Robotic mower, cutting disc: six of these swing freely under it and fold back when they hit a stone.

Each hangs on a screw whose shoulder is 5.5 mm across and 1 mm long, between the disc's underside and a head 9 mm across. The shoulders stand on a circle of 76 mm radius, 60° apart, so neighbours are 76 mm from each other and must never touch. The disc's rim has a radius of 86 mm. The tips should sweep a circle of 195 to 202 mm.

The disc turns at 3,000 rpm. The blade cuts wet grass daily and meets sand and twigs. The owner renews the edges with one hand tool, and should get more than one use from a blade.

300,000 a year go into new mowers.

Light blades do less harm and need less power, so I use thin strip: 35 × 18 × 0.61 mm, about 2.4 g. At speed it pulls on its screw with 0.0024 × 0.082 × 314² = 19 N. Beside the hole that is only about 3 MPa, so wear and knocks decide the material.

Stainless 420 can be hardened to 52 HRC and resists wet grass. At 300,000 a year the blank is stamped with its holes, hardened, then ground on both long sides at 15°.

Two 5.8 mm holes lie 6 mm either side of the middle. Turned end for end, the blade presents a fresh edge. The free 0.3 mm on the shoulder lets it swing, and its thickness leaves 0.4 mm under the screw's head.

The corners sweep 199.8 mm. The farthest corner is 25 mm from the pivot, so two neighbours need 50 of their 76 mm.

CAD program (build123d, mm):

```python
"""Blade."""

import math
from functools import cache
from build123d import *

CUT = Mode.SUBTRACT
BLADE = (35, 18, 0.61)
BLADE_HOLE = 6
BLADE_BEVEL = 15


@cache
def make_blade():
    long, wide, thick = BLADE
    bevel = thick / math.tan(math.radians(BLADE_BEVEL))
    with BuildPart() as blade:
        with BuildSketch(Plane.YZ):
            Polygon((-wide / 2, 0), (wide / 2, 0), (wide / 2 - bevel, thick), (bevel - wide / 2, thick), align=None)
        extrude(amount=long / 2, both=True)
        with Locations((-BLADE_HOLE, 0), (BLADE_HOLE, 0)):
            Cylinder(2.9, 3, mode=CUT)
    return blade.part


result = make_blade()
```
